- Two of these locate a removable chest support on the arm of a patient lifter and carry its load crosswise.
- The arm has two side plates, 3.04 mm thick and 31 mm apart. Between them slides a block 30.6 mm wide. Datum: the block's middle.
- The block has two reamed 14 mm holes, 77 mm apart. In the arm, one place is a 14 mm hole and the other a 14 × 15 mm slot.
- An M10 bolt passes through the middle of each place. It clamps plates and block face to face, and must carry no shear.
- Outside each plate, under the bolts' heads or nuts, lies a tab of the push handle, 3.04 mm thick. Its holes are 10.5 mm, so it covers the dowels' ends.
- Worst load: about 3 kN across one dowel, from a 100 kg rider.
- Service staff push them in and out by hand.
- 800 a year.

The load must bypass the bolt, so the dowel is a sleeve round it. A 10.5 mm bore clears the M10 bolt, and the outside is 13.96 mm, a sliding fit of 0.04 mm in the reamed holes.

The wall that remains is 1.73 mm thick, with a section of 66 mm². In double shear 3 kN gives 3,000/(2 × 66) = 23 MPa, far below what C45 bears.

Length matters more than strength. Clamped tight, the plates and block measure 36.7 mm. The dowel is 36.3 mm long, so the bolt always squeezes the plates on the block and never the dowel's ends.

Both ends have a 0.5 mm chamfer that finds the holes when it is pushed in by hand. The part is turned and drilled from bar, parted off, chamfered at its other end and zinc-plated.

The model, in OpenSCAD:

```openscad
// Neck dowel.

$fn = 96;

PLATE = 3.04;
M10_CLEAR = 10.5;
FORK_GAP = 31;
FORK_PLAY = 0.2;  // play a side, where the block slides between the arm's plates
DOWEL = 14;
DOWEL_FIT = 0.04;
ARM_OUTER = FORK_GAP / 2 + PLATE;

r = (DOWEL - DOWEL_FIT) / 2;
bore = M10_CLEAR / 2;
half = ARM_OUTER - 2 * FORK_PLAY;
chamfer = 0.5;

rotate_extrude()
    polygon([
        [bore, -half],
        [r - chamfer, -half],
        [r, -half + chamfer],
        [r, half - chamfer],
        [r - chamfer, half],
        [bore, half]
    ]);
```
